Design the left outer wall of a nursery chest. Its outer face is in full view and must stay unmarked. Heights are from the floor, depths from the rear face of the front frame.

- Top board: underside at 914 mm; cam bolts 80 and 381 mm back, dowels 48 and 413 mm back.
- Front frame: cam bolts at heights 60, 425, 790 and 872 mm, dowels at 92 and 758 mm.
- Bottom board: centred at 132 mm, with cams 80 and 381 mm back and dowels 48 and 413 mm back.
- Back panel: 3 mm thick, centred 462.5 mm back. It slides down from above, reaches 5.5 mm into this wall and must come to rest with its lower edge at 124 mm.
- A 10 mm high glide goes under the rear, 432 mm back; the frame carries the front.
- The wall carries about 700 N, half of it on the glide.

Yearly need: 2,000.

I use 16 mm MDF, 904 x 472 mm, routed, bored and lacquered white. Its section is far more than 700 N needs. The thickness comes from the cams: 12.5 mm deep from the inner face, they leave 3.5 mm, so nothing shows outside.

The six cams for the top and frame sit 34 mm from their edges. The bottom board holds its own cams, so here it needs only two 5 mm bolt holes and two dowel holes.

The back's groove is 3.8 mm wide and 6 mm deep, which gives a 3 mm panel play to slide. It is open at the top and stops at the bottom in a round end, where the panel rests at 124 mm. The board runs on behind the groove, to 472 mm, so the groove has a wall on both sides.

The lower end stops 10 mm above the floor, with a pilot hole for the glide's screw. The outer edges are rounded to 1 mm for the hand.

The part in FreeCAD (millimetres):

```python
"""Left side, lying with its inner face up at z = 0 and its top end at +x.

Depths in the cabinet are counted here from the front face of the frame, 22 mm ahead of the brief's datum.
"""

import math
import FreeCAD as App
import Part
from FreeCAD import Vector

HEIGHT = 930
BOARD, THICK = 16, 22  # carcass and drawers; frame and changing top
FRAME_W = 90  # stiles and rails
RAIL_Z = 87  # underside of the lower rail
SIDE_REAR, SIDE_LIFT = 494, 10
EDGE_R = 1  # on the faces that a hand meets
BACK_T, BACK_INSET = 3, 8
GROOVE_DEPTH = 6
GROOVE_PLAY = 0.8
CAM_HOLE, CAM_DEPTH, CAM_SETBACK, BOLT_HOLE, BOLT_DEPTH, BOLT_WAY = 15.2, 12.5, 34, 5, 12, 8
DOWEL_D, DOWEL_L, DOWEL_IN_FACE, FACE_ROOM, EDGE_ROOM = 8, 30, 10, 1, 0.5
SMALL = (3, 20)
PILOT = 0.7
TIP_ROOM = 1
GRID, CAM_FROM_END, GLIDE_FROM_END = 32, 80, 40
SIDE_CAM_Z, SIDE_DOWEL_Z, RAIL_CAM_Z = (60, 425, 790), (92, 758), 872  # on the front edges
GLIDE_SEAT = 5
UNDER_TOP = HEIGHT - BOARD
BACK_Y = SIDE_REAR - BACK_INSET - BACK_T
BOTTOM_Z = RAIL_Z + FRAME_W / 2
UNDER_BOTTOM = BOTTOM_Z - BOARD / 2
CAM_Y = THICK + CAM_FROM_END, BACK_Y - CAM_FROM_END
DOWEL_Y = CAM_Y[0] - GRID, CAM_Y[1] + GRID

LENGTH, WIDTH = UNDER_TOP - SIDE_LIFT, SIDE_REAR - THICK


def along(z):
    """The place along the board of a height in the cabinet."""
    return z - (SIDE_LIFT + UNDER_TOP) / 2


def across(y):
    """The place across the board of a depth in the cabinet; the front edge is at +y."""
    return (THICK + SIDE_REAR) / 2 - y


def bore(direction, spots, d, depth):
    return [Part.makeCylinder(d / 2, depth, Vector(*spot), direction) for spot in spots]


# drilling directions, into the board
from_face = Vector(0, 0, -1)
from_top = Vector(-1, 0, 0)
from_front = Vector(0, -1, 0)
from_bottom = Vector(1, 0, 0)
mid = -BOARD / 2

# a board under z = 0, with the edges of its far face eased
side = Part.makeBox(LENGTH, WIDTH, BOARD, Vector(-LENGTH / 2, -WIDTH / 2, -BOARD))
side = side.makeFillet(EDGE_R, [e for e in side.Edges if e.CenterOfMass.z < -BOARD + EDGE_R / 2])

# a groove along the board's length, round at the bottom end and open at the top
seat = UNDER_BOTTOM + math.sqrt((BACK_T + GROOVE_PLAY) ** 2 - BACK_T ** 2) / 2  # the back stands in the groove's round end
groove_w = BACK_T + GROOVE_PLAY
groove_x, groove_y = along(seat), across(BACK_Y + BACK_T / 2)
p1 = Vector(groove_x, groove_y - groove_w / 2, 0)
p2 = Vector(LENGTH / 2, groove_y - groove_w / 2, 0)
p3 = Vector(LENGTH / 2, groove_y + groove_w / 2, 0)
p4 = Vector(groove_x, groove_y + groove_w / 2, 0)
outline = Part.Wire([
    Part.LineSegment(p1, p2).toShape(),
    Part.LineSegment(p2, p3).toShape(),
    Part.LineSegment(p3, p4).toShape(),
    Part.Arc(p4, Vector(groove_x - groove_w / 2, groove_y, 0), p1).toShape(),
])
side = side.cut(Part.Face(outline).extrude(Vector(0, 0, -GROOVE_DEPTH)))

# face joints with the bottom
side = side.cut(bore(from_face, [(along(BOTTOM_Z), across(y), 0) for y in CAM_Y], BOLT_HOLE, BOLT_DEPTH))
side = side.cut(bore(from_face, [(along(BOTTOM_Z), across(y), 0) for y in DOWEL_Y], DOWEL_D, DOWEL_IN_FACE + FACE_ROOM))

# edge joints with the top and the front frame
dowel_depth = DOWEL_L - DOWEL_IN_FACE + EDGE_ROOM
top_cams = [across(y) for y in CAM_Y]
front_cams = [along(z) for z in (*SIDE_CAM_Z, RAIL_CAM_Z)]
side = side.cut(bore(from_top, [(LENGTH / 2, across(y), mid) for y in DOWEL_Y], DOWEL_D, dowel_depth))
side = side.cut(bore(from_front, [(along(z), WIDTH / 2, mid) for z in SIDE_DOWEL_Z], DOWEL_D, dowel_depth))
side = side.cut(bore(from_top, [(LENGTH / 2, y, mid) for y in top_cams], BOLT_WAY, CAM_SETBACK))
side = side.cut(bore(from_front, [(x, WIDTH / 2, mid) for x in front_cams], BOLT_WAY, CAM_SETBACK))
cam_spots = [(LENGTH / 2 - CAM_SETBACK, y, 0) for y in top_cams] + [(x, WIDTH / 2 - CAM_SETBACK, 0) for x in front_cams]
side = side.cut(bore(from_face, cam_spots, CAM_HOLE, CAM_DEPTH))

# pilot for the glide's screw
glide_spot = (-LENGTH / 2, across(SIDE_REAR - GLIDE_FROM_END), mid)
side = side.cut(bore(from_bottom, [glide_spot], PILOT * SMALL[0], SMALL[1] + TIP_ROOM - GLIDE_SEAT))

result = side
Part.show(result)
```
